Between a flat lid and the machined rim of an oil-filled gear room on a robot's wrist, a seal must hold warm gear oil in and jets of water out; 1,500 are needed a year, plus spares, as it is replaced whenever the lid comes off. From the datum, the room is a 114 mm bore at (0, 0) that runs into a 94 mm bore at (94, 0), with gears turning close to both walls. The rim around it ends at radii of 71 and 61 mm about the same centres, joined by tangents, and M5 screws pass through at (−45, ±45), (36, ±58) and (120, ±47).

The joint is flat and opened at service, so a loose sheet gasket suits it better than sealant, which must be scraped off each time. Nitrile rubber stands gear oil. A steel-rule die cuts outline, opening and holes in one stroke.

I make the sheet 1 mm thick. The screws draw it down to about 0.8 mm, a squeeze of a fifth, which takes up the small unevenness of a milled rim.

The opening follows the two bores exactly, so no rubber hangs over the gears. Their radii add up to 104 mm over 94 mm of centre distance, so they merge into one opening. Outside, the gasket stops 1 mm short of the rim. That leaves a band 13 mm wide round both ends. Beside the 5.5 mm screw holes at least 3.5 mm of rubber remains on either side.

CAD program (CadQuery, mm):

```python
"""Side gasket."""

import math
import cadquery as cq

CLEAR = {3: 3.4, 4: 4.5, 5: 5.5, 6: 6.6, 8: 9, 10: 11, 12: 13.5, 16: 17.5}


def polar(r, angle, u=0, v=0):
    return u + r * math.cos(math.radians(angle)), v + r * math.sin(math.radians(angle))


CROSS_CENTRES = 94
COVER_SCREWS = [(x, side * z) for side in (1, -1) for x, z in ((-45, 45), (36, 58), (120, 47))]
CASE_RADII, CASE_ROOMS = (71, 61), (114, 94)


def case_outline(grow=0):
    """The side case: two round ends, joined by their tangents."""
    r0, r1 = (r + grow for r in CASE_RADII)
    a = math.degrees(math.acos((r0 - r1) / CROSS_CENTRES))
    return (
        cq.Workplane("XY")
        .moveTo(*polar(r0, a))
        .threePointArc(polar(r0, 180), polar(r0, -a))
        .lineTo(*polar(r1, -a, CROSS_CENTRES))
        .threePointArc(polar(r1, 0, CROSS_CENTRES), polar(r1, a, CROSS_CENTRES))
        .close()
    )


GASKET_T = 1

gasket = case_outline(-1).extrude(GASKET_T)
gasket = gasket.faces(">Z").workplane(origin=(0, 0, 0)).pushPoints(COVER_SCREWS).hole(CLEAR[5])
for x, d in zip((0, CROSS_CENTRES), CASE_ROOMS):
    gasket = gasket.faces(">Z").workplane(origin=(x, 0, 0)).hole(d)

result = gasket
```
